The driven axle of a rail cart is made in two halves that meet in a sleeve at the cart's middle. Design one half, to fit either side: 120 a year.

From the half's inner end:
- the sleeve covers the first 58 mm, with a 50 mm key centred at 31 mm;
- a chain sprocket, on one side only, has a 40 mm key centred at 558.6 mm;
- the wheel has a 70 mm key centred at 743 mm;
- two pillow blocks for a 45 mm shaft are centred at 651 and 835 mm. The outer one's ring reaches to 865 mm.

Keys are DIN 6885, 14 × 9 mm, and sit 5.5 mm deep in the shaft. Hubs and bearing rings slide on from the ends and are then locked with screws.

The wheel brings 8.5 kN while rolling and 13.7 kN at a standstill. The sprocket's torque peaks at 405 N m.

The wheel sits midway between blocks 184 mm apart, so the worst moment is 13.7 kN × 184 / 4 = 630 N m. At the wheel's keyway a 45 mm shaft has about 7.6 cm³ left: 83 MPa standing, and 51 MPa in rolling, where the stress reverses each turn. C45 suits both.

Ground bar to h6 already has the fit that the bearings and hubs want over its full length. It is cut to 878 mm, which is 13 mm past the outer bearing's ring, and gets 1 mm chamfers to lead the rings on. No shoulders are turned, so parts can slide on from either end.

Three keyways, 14 wide and 5.5 deep, lie in one line and are milled in one set-up. The sprocket's key is the hardest worked: 405 N m / 22.5 mm = 18 kN on 26 × 3.5 mm of flank, 198 MPa. Both halves get the sprocket's keyway, though one leaves it empty, so that a single part serves both sides.

CAD program (FreeCAD, mm):

```python
"""Drive axle. One half: along x from its inner end, with its keyways up."""

import FreeCAD as App
import Part
from FreeCAD import Vector


class Section:
    """Stock tube, flat, angle or channel."""
    def __init__(self, w, h, wall=0):
        self.w, self.h, self.wall = w, h, wall


class Key:
    """DIN 6885 A, and the depth of its keyways in shaft and hub."""
    def __init__(self, w, h, sunk, hub):
        self.w, self.h, self.sunk, self.hub = w, h, sunk, hub


SIDES = (-1, 1)  # the cart's two sides
GAUGE = 1490
RAIL_Y = GAUGE / 2
AXLE_D, AXLE_L, AXLE_GAP, AXLE_CHAMFER = 45, 878, 4, 1  # two like halves of ground bar h6, joined by a sleeve
AXLE_KEY = Key(14, 9, 5.5, 3.8)
WHEEL_KEY_L, SPROCKET_KEY_L, COUPLING_KEY_L = 70, 40, 50
BLOCK_OFFSET = 92
BEARER_Y = [s * RAIL_Y + k * BLOCK_OFFSET for s in SIDES for k in SIDES]
TRAVEL_BRACKET = Section(60, 20)
TRAVEL_TOOTH_W = 16.2
TRAVEL_MOTOR_Y = BEARER_Y[2] - TRAVEL_BRACKET.w / 2
TRAVEL_CHAIN_Y = TRAVEL_MOTOR_Y - 48
AXLE_SPROCKET_L = 45
COUPLING_KEY_Y, SPROCKET_KEY_Y = 33, TRAVEL_CHAIN_Y + (TRAVEL_TOOTH_W - AXLE_SPROCKET_L) / 2
AXLE_KEYS = [(y - AXLE_GAP / 2, length) for y, length in ((COUPLING_KEY_Y, COUPLING_KEY_L), (SPROCKET_KEY_Y, SPROCKET_KEY_L), (RAIL_Y, WHEEL_KEY_L))]


def key_blank(x, length):
    """Round-ended key, centred at x, standing on the floor of its keyway."""
    r = AXLE_KEY.w / 2
    a = length / 2 - r
    z = AXLE_D / 2 - AXLE_KEY.sunk
    p1, p2 = Vector(x - a, -r, z), Vector(x + a, -r, z)
    p3, p4 = Vector(x + a, r, z), Vector(x - a, r, z)
    outline = Part.Wire([
        Part.LineSegment(p1, p2).toShape(),
        Part.Arc(p2, Vector(x + a + r, 0, z), p3).toShape(),
        Part.LineSegment(p3, p4).toShape(),
        Part.Arc(p4, Vector(x - a - r, 0, z), p1).toShape(),
    ])
    return Part.Face(outline).extrude(Vector(0, 0, AXLE_KEY.h))


axle = Part.makeCylinder(AXLE_D / 2, AXLE_L)
axle = axle.makeChamfer(AXLE_CHAMFER, [e for e in axle.Edges if isinstance(e.Curve, Part.Circle)])
axle.rotate(Vector(0, 0, 0), Vector(0, 1, 0), 90)
for x, length in AXLE_KEYS:
    axle = axle.cut(key_blank(x, length))

result = axle
Part.show(result)
```
